- Purpose: two lugs on the front of a forklift's tilting plate take the thrust of the tilt cylinder, which comes through a window in the plate.
- Pin axis at (0, 0), y forward, z up, in mm. Pin 25 in diameter; rod eye 25 wide, plus 1 of play.
- The plate's front face is at y -29. The window is 92 x 92, centred on the pin.
- The cylinder's head, 76 in diameter, ends at y -40 with the plate upright. With the forks 2 degrees down, the plate and lugs come back towards it by 10.7.
- A second cylinder, 60 in diameter, lies across at y 4, z 105.
- During assembly a bar with its rear face at y -3 passes below, its top at z -56.5.
- 19.5 kN forward on each lug.
- 120 a year.

The thrust pulls the lug away from the plate, just where the plate has a hole. So the lug is a bridge, laser-cut from 25 mm S355. It stands on two feet, from 56 to 80 above and below the pin, which leaves 10 between each foot and the window's edge.

Between the feet its back is cut away by 6. Without that, only 0.3 would remain to the cylinder's head at 2 degrees down, and the tilted lug would touch it lower down. Now about 6 remain at the pin.

At the pin the bridge is 49 deep, less the hole. 19.5 kN between feet 136 apart bend it with 0.66 kN m, about 82 MPa. Just inside each foot it is only about 20 deep, and half the pull at a lever of 16 bends it with 0.16 kN m: about 91 MPa, the highest in the lug, against a yield of 345. Each foot is welded along both sides and its end; with a throat of 6, half the pull gives 22 MPa there.

Both ends taper towards the front, which lets the bar pass below and clears the cylinder above. The pin holes are reamed in line after welding.

CAD program (build123d, mm):

```python
"""Rod lug. It bridges the tilt plate's window; each foot is welded along both sides and its end, throat 6.

Drawn with x forward, y up and the thickness along z; the pin's axis is at x 1520, y -35."""

from build123d import *

tilt_ram_z = -35
tilt_ram_front = 1520
pin_d = 25
lug_t = 25
tilt_plate_y = 1491
rod_lug_half, rod_lug_span, rod_lug_relief = 80, 112, 6  # each rod lug stands on two feet, clear of the window's edge and of the cylinder's head
CUT = Mode.SUBTRACT


def outline(*corners):
    """A closed outline through corners (x, y) or (x, y, radius)."""
    with BuildSketch(mode=Mode.PRIVATE) as sketch:
        Polygon(*[corner[:2] for corner in corners], align=None)
        for x, y, *radius in corners:
            if radius:
                fillet(sketch.vertices().sort_by_distance((x, y, 0))[0], radius[0])
    return sketch.sketch


def holes(d, points):
    """Round holes in the sketch."""
    with Locations(*points):
        Circle(d / 2, mode=CUT)


def windows(rows, radius):
    for x, y, width, height in rows:
        with Locations((x, y)):
            RectangleRounded(width, height, radius, mode=CUT)


y, z = tilt_ram_front, tilt_ram_z
half = [(tilt_plate_y, rod_lug_half), (tilt_plate_y + 10, rod_lug_half), (y - 4, 53, 20), (y + 26, 25, 20)]
with BuildPart() as part:
    with BuildSketch():
        add(outline(*[(a, z - b, *r) for a, b, *r in half], *[(a, z + b, *r) for a, b, *r in reversed(half)]))
        windows([(tilt_plate_y, z, 2 * rod_lug_relief, rod_lug_span)], rod_lug_relief - 1)
        holes(pin_d, [(y, z)])
    extrude(amount=lug_t)

result = part.part
```
